Two conveyor shafts run between a pair of 4 mm side sheets. This housing holds one shaft end; the same piece must serve all four.

Datum: the shaft's axis and the sheet's outer face. The housing mounts on that face with M5 screws on a 40 mm square. The shaft passes through a 36 mm hole. Its self-aligning bearing, 35 mm outside and 14 wide, is already pressed on the shaft and starts 0.5 mm inside the face. The two housings of a shaft must keep it from wandering endways, with 0.5 mm of play at each end.

At one shaft the housings slide to tension the belts. An M4 screw, parallel to the sheet and 10 mm out from it, pulls each one towards the sheet's end fold.

Radial load is up to 950 N. There is room for 34 mm towards the fold, 40 below the axis and 21 outward. The folds have an inside radius of 4 mm, so the mounting face is flat for only 30 mm towards the end fold and 36 below the axis. 400 a year.

The bearing is on the shaft first, so the housing has to slide over it from outside. The bore is therefore open towards the sheet: 35 mm, 14 deep. It ends in a 2 mm lip with a 30 mm hole. With the bearing starting 0.5 mm inside the face, the lip stands 0.5 mm beyond it, and a pair of housings locates the shaft without circlips.

The block is 60 mm square and 16 thick, milled from 6061-T6 bar in three set-ups. The load is light for aluminium: the bearing sits on 13 mm of the bore behind its chamfer, and 950 N over 35 x 13 mm is 2.1 MPa. Counterbores 8 mm deep sink the M5 heads.

The draw screw's M4 thread enters one edge, 10 mm above the mounting face. It is 8 mm deep, and its drill point stops 1.4 mm short of the bearing seat; a deeper hole would soon break through. All four housings have the thread, so there is one part to make. The bore is masked when the block is anodised.

CAD program (CadQuery, mm):

```python
"""Bearing housing."""

import cadquery as cq

CLEAR = {3: 3.4, 4: 4.5, 5: 5.5, 6: 6.6, 8: 9}  # ISO 273 medium
PITCH = {3: 0.5, 4: 0.7, 5: 0.8, 6: 1, 8: 1.25}  # ISO 261 coarse
SIDE_X = 180
SIDE_T = 4
FLANGE_SCREW_X = 194
HOUSING_W, HOUSING_T, HOUSING_PITCH, HOUSING_BORE = 60, 16, 40, (9.5, 8)
SHAFT_BEARING = (15, 35, 14)
HOUSING_LIP = 2
HOUSING_LIP_D = 30
DRAW_THREAD = 8


def half_section(*points):
    """Half the section of a round piece, as (diameter, z), to revolve about z."""
    return cq.Workplane("XZ").polyline([(d / 2, z) for d, z in points]).close()


def tapped(d, depth):
    """What a blind thread takes out below z = 0: the thread, three pitches of core hole and the drill's point."""
    core, floor = round(d - PITCH[d] + 0.01, 1), -depth - 3 * PITCH[d]
    return half_section(
        (0, 0), (d, 0), (d, -depth), (core, -depth), (core, floor), (0, floor - 0.3 * core)
    ).revolve(360, (0, 0, 0), (0, 1, 0))


bore, floor = SHAFT_BEARING[1], HOUSING_T - HOUSING_LIP
seat = half_section(
    (0, 0), (bore + 1, 0), (bore, 0.5), (bore, floor), (HOUSING_LIP_D, floor), (HOUSING_LIP_D, HOUSING_T), (0, HOUSING_T)
).revolve(360, (0, 0, 0), (0, 1, 0))
draw_screw = (
    tapped(4, DRAW_THREAD)
    .rotate((0, 0, 0), (0, 1, 0), 90)
    .translate((HOUSING_W / 2, 0, FLANGE_SCREW_X - SIDE_X - SIDE_T))
)

result = (
    cq.Workplane("XY")
    .box(HOUSING_W, HOUSING_W, HOUSING_T, centered=(True, True, False))
    .edges("|Z")
    .fillet(2)
    .cut(seat)
    .faces(">Z")
    .workplane(origin=(0, 0, HOUSING_T))
    .rarray(HOUSING_PITCH, HOUSING_PITCH, 2, 2)
    .cboreHole(CLEAR[5], HOUSING_BORE[0], HOUSING_BORE[1])
    .cut(draw_screw)  # for the draw screw
)
```
